The robot's elbow looks like a silver ball, and staff pose the forearm by hand. The ball has to be the hinge as well.

Datum: the hinge's centre; x along the hinge axis, y to the back, z up, forearm hanging.

- Upper arm: a cup of 40 mm inside radius, and a tongue 14 mm thick with a 32 mm round end on the axis. The tongue's root is 28 mm wide and spans 8° to each side of vertical. A 1 mm friction washer, 30 mm across, lies on each face.
- An M6 bolt with an 18 mm washer, disc springs and a lock nut (10 mm across flats) presses the joint with 290 N.
- The forearm swings from 0 to 45° forward, stops there, and needs 0.9 N m to hold.
- Forearm: top face at z = -22, bore 50 mm across and 33 mm deep, two M4 screws from the back at z = -31 and -45.
- Round caps, 22 mm across, cover the bolt's ends.
- 300 a year.

A hollow ball with cheeks, a slot and a spigot inside is a shape for powder printing, and nylon is tough enough for a hinge that people bend by hand.

The ball is 79 mm across and centred on the axis, so its gap to the cup stays 0.5 mm at every angle. Its wall is 2 mm.

Inside, two cheeks 6 mm thick stand 16 mm apart, just the tongue and two washers. Two faces at 290 N, a mean radius of 10.4 mm and a friction near 0.38 give 2.3 N m, well over the 0.9 N m needed.

The slot for the tongue reaches 8° back and 53° forward. Its ends meet the root at 0 and 45° and serve as the stops.

A hexagon pocket holds the nut, so one key sets the friction. The 19 mm openings under the caps pass the bolt's washer and the nut. A 49.6 mm spigot, 32 mm long, enters the forearm, and a rib in it holds inserts for the M4 screws.

The model, in build123d:

```python
"""Elbow band. The ball, with the hinge's cheeks inside it and the spigot that the forearm is screwed to."""

import math
from build123d import *

INSERT_HOLE = {4: 4.8, 5: 5.8}  # for heat-set inserts
LARGE_WASHER = {4: (4.3, 12, 1), 6: (6.4, 18, 1.6)}  # ISO 7093
LEAD_IN = 0.5
SIDES = (1, -1)
WALL = 3
TAPE = 0.1
FOREARM = ((946, 221, 40, 40), (922, 220, 41, 41), (886, 217, 38, 38), (845, 214, 32, 32), (803, 211, 27, 27), (765, 208, 25, 25))
ELBOW_D = 79
ELBOW_LOW, ELBOW_TOP = FOREARM[0][0], 990
ELBOW_Z = (ELBOW_LOW + ELBOW_TOP) / 2
ELBOW_RANGE, ELBOW_PLAY, KNUCKLE_D, KNUCKLE_T, CHEEK_T = 45, 0.5, 32, 14, 6
KNUCKLE_ROOT_W = 28
KNUCKLE_ROOT_ANGLE = 8
LINING_T = 1
ELBOW_CAP_D = 22
ELBOW_SPIGOT, ELBOW_DEPTH, ELBOW_SCREW_ZS, BALL_WALL = 50, 32, (937, 923), 2
UP = (0, 0, 1)
DOWN = (0, 0, -1)
BACK = (0, 1, 0)
STANDING = (Align.CENTER, Align.CENTER, Align.MIN)


def polar(radius, angle):
    return radius * math.cos(math.radians(angle)), radius * math.sin(math.radians(angle))


def facing(at, way, x_dir=None):
    """A place whose z points that way."""
    return Plane(at, x_dir=x_dir, z_dir=way).location


def peg(d, at, way, length, mode=Mode.ADD):
    with Locations(facing(at, way)):
        Cylinder(d / 2, length, align=STANDING, mode=mode)


def bore(d, at, way, depth):
    peg(d, at, way, depth, Mode.SUBTRACT)


CHEEK_X, CAP_SEAT = KNUCKLE_T / 2 + LINING_T + CHEEK_T, ELBOW_D / 2 - WALL

ball, neck, across = ELBOW_D / 2, ELBOW_LOW - ELBOW_Z, (1, 0, 0)
with BuildPart() as cheeks:
    with BuildSketch(Plane.YZ.offset(CHEEK_X)):
        Circle(KNUCKLE_D / 2)
        Polygon((KNUCKLE_D / 2, 0), (-KNUCKLE_D / 2, 0), (-ELBOW_SPIGOT / 2, neck - 10), (ELBOW_SPIGOT / 2, neck - 10), align=None)
    extrude(amount=-CHEEK_T)
    chamfer(cheeks.faces().sort_by(Axis.X)[0].edges(), 2 * LEAD_IN)
    mirror(about=Plane.YZ)
    peg(18, (CHEEK_X, 0, 0), across, 5)
    with BuildSketch(Plane((CHEEK_X, 0, 0), x_dir=UP, z_dir=across)):
        RegularPolygon(10.3 / 2, 6, major_radius=False)  # holds the ISO 7040 M6 nut
    extrude(amount=5, mode=Mode.SUBTRACT)
with BuildPart() as room:
    Sphere(ball - BALL_WALL, rotation=(0, 90, 0))
    Box(2 * (CAP_SEAT - BALL_WALL), ELBOW_D, ELBOW_D, mode=Mode.INTERSECT)
    split(bisect_by=Plane.XY.offset(neck + 4))
    with BuildSketch():
        Circle(ELBOW_SPIGOT / 2 - BALL_WALL - ELBOW_PLAY)
        with Locations((0, ELBOW_SPIGOT / 2)):
            RectangleRounded(10, 18, 2, mode=Mode.SUBTRACT)  # rib for the inserts
    extrude(amount=neck - ELBOW_DEPTH)
    with BuildSketch(Plane.YZ):
        Polygon((0, 0), polar(ELBOW_D, 90 - KNUCKLE_ROOT_ANGLE), polar(ELBOW_D, 90 + KNUCKLE_ROOT_ANGLE + ELBOW_RANGE), align=None)
    extrude(amount=KNUCKLE_ROOT_W / 2 + ELBOW_PLAY, both=True)
    add(cheeks.part, mode=Mode.SUBTRACT)
with BuildPart() as band:
    Sphere(ball, rotation=(0, 90, 0))
    split(bisect_by=Plane.XY.offset(neck))
    peg(ELBOW_SPIGOT - 0.4, (0, 0, neck), DOWN, ELBOW_DEPTH)
    chamfer(band.faces().sort_by(Axis.Z)[0].edges(), 1)
    add(room.part, mode=Mode.SUBTRACT)
    for s in SIDES:
        bore(LARGE_WASHER[6][0], (0, 0, 0), (s, 0, 0), CHEEK_X)
        bore(ELBOW_CAP_D - 3, (s * (CAP_SEAT - WALL), 0, 0), (s, 0, 0), WALL)
        bore(ELBOW_CAP_D + 2 * TAPE, (s * CAP_SEAT, 0, 0), (s, 0, 0), WALL)
    for z in ELBOW_SCREW_ZS:
        bore(INSERT_HOLE[4], (0, 0, z - ELBOW_Z), BACK, ELBOW_SPIGOT / 2)

result = band.part
```
